- Keeps a loose steel stop pin of about 0.4 kg in its socket under a robot's turret.
- Datum: the turret's flat underside, on the pin's axis.
- Pin: 34 mm across inside the socket. At the datum it steps to 30 mm, stays so for 5 mm, then tapers to 24 mm at 10 mm depth.
- Turret: two M8 threads, 20 mm deep, 26 mm to each side of the axis.
- The fixed stop's top passes 12 mm below the datum, and everything here must clear it.
- The pin takes side blows of about 30 kN. The socket carries these, and none may reach this part.
- Quantity: 400 a year. Indoor air with oil mist.

Only the pin's weight and some shaking act here, so a flat piece of S235, laser cut and blackened, is enough and needs no tool.

The hole is 31.4 mm. That leaves 0.7 mm round the pin's root while the plate sits centred. Its 9 mm screw holes let it shift 0.5 mm on the M8 screws, so 0.2 mm is left at the worst, and side blows stay in the socket. A 30.4 mm hole would leave only 0.2 mm all round, 0.3 mm less than that shift, and the plate could rest against the pin and take part of a blow. The pin's 34 mm shoulder overlaps the rim by 1.3 mm all round, or 0.8 mm on one side at the worst, so the pin can't drop through.

Two 9 mm holes, 52 mm apart, take M8 button screws. With 6 mm of plate and a 4.4 mm head the stack is 10.4 mm deep, 1.6 mm clear of the fixed stop. The outline is 76 × 44 mm with 3 mm corners, which leaves 7.5 mm of metal outside each screw hole.

CAD program (CadQuery, mm):

```python
"""Dog plate: it keeps the stop pin in its socket. z = 0 lies on the turret's underside, and z points down."""

import cadquery as cq

M8_CLEAR = 9

DOG_FOOT = (76, 44, 6)
DOG_PITCH = 52
DOG_ROOT = (30, 10)

BLOCK_R = 3

# the plate may shift 0.5 on its screws, and still clears the pin
result = (
    cq.Workplane("XY")
    .box(*DOG_FOOT, centered=(True, True, False))
    .edges("|Z")
    .fillet(BLOCK_R)
    .faces(">Z")
    .workplane(origin=(0, 0, 0))
    .hole(2 * (DOG_ROOT[0] / 2 + 0.7))
    .pushPoints([(DOG_PITCH / 2, 0), (-DOG_PITCH / 2, 0)])
    .hole(M8_CLEAR)
)
```
